- Two of these, face to face, make the piston of a 40 mm air cylinder: 3,000 a year.
- Datum: the outer end face, on the axis. The pair meets at 11 mm.
- Inside: a bronze sleeve of 24.94 mm, on which the piston turns freely and must not leak.
- Each outer face runs on a bronze ring of 29 mm outside diameter, and stops on an elastic ring of 31 to 37 mm.
- To carry: one lip seal 40 x 32 x 3.25 in each piece. Shared across the joint: a split guide ring 40 x 36 x 6, and a ring magnet 35 x 30 x 3 that mustn't be loaded.
- 8 bar from either side; end blows of about 4 kN pass through the pair.
- Stroke speed 500 mm/s; greased at assembly.

Splitting the piston at its middle lets the closed ring magnet go in, and two equal pieces need only one set-up. Each is turned from 6061-T6 in one chucking, so that bore and seal groove run true.

The outside is 39.4 mm, clear of the cylinder; the guide ring does the touching. From the outer face come a 3 mm land, the lip seal's groove (3.6 wide, 32 in diameter) and then two steps. The guide ring lies on the 36 mm step. The magnet lies under it on the 29.8 mm step, with 0.2 mm of side play across the pair, so it carries nothing.

The halves bear on each other inside the magnet, on about 155 mm²: 4,000 / 155 = 26 MPa in an end blow. The 25 mm bore has 0.06 mm of play on the sleeve, and a groove for a 1.5 mm O-ring with about 0.27 mm of squeeze.

CAD program (CadQuery, mm):

```python
"""Piston half."""

import cadquery as cq

bore = 40
lead = 0.3
cord_groove_w = 2.0
piston_len, piston_d, journal_d = 22, 39.4, 25
piston_land = 3
cup_groove_w = 3.6
cup_groove_d = 32
wear_bore, wear_w, side_play = 36, 6, 0.2  # the wear ring lies on a ledge of each half
magnet_bore = 30
magnet_w = 3
journal_ring_x, journal_groove_d = 6, 27.4

half_len = piston_len / 2
wear_x, magnet_x = half_len - (wear_w + side_play) / 2, half_len - (magnet_w + side_play) / 2
magnet_seat_d = magnet_bore - side_play

cup_groove = (
    cq.Workplane("YZ", origin=(piston_land, 0, 0))
    .circle(bore / 2)
    .circle(cup_groove_d / 2)
    .extrude(cup_groove_w)
)
journal_groove = (
    cq.Workplane("YZ", origin=(journal_ring_x, 0, 0))
    .circle(journal_groove_d / 2)
    .extrude(cord_groove_w)
)

half = (
    cq.Workplane("XY")
    .polyline([
        (0, journal_d / 2),
        (half_len, journal_d / 2),
        (half_len, magnet_seat_d / 2),
        (magnet_x, magnet_seat_d / 2),
        (magnet_x, wear_bore / 2),
        (wear_x, wear_bore / 2),
        (wear_x, piston_d / 2),
        (0, piston_d / 2),
    ])
    .close()
    .revolve(360, (0, 0, 0), (1, 0, 0))
    .faces("<X or >X")
    .edges()
    .chamfer(lead)
    .cut(cup_groove)
    .cut(journal_groove)
)

result = half
```
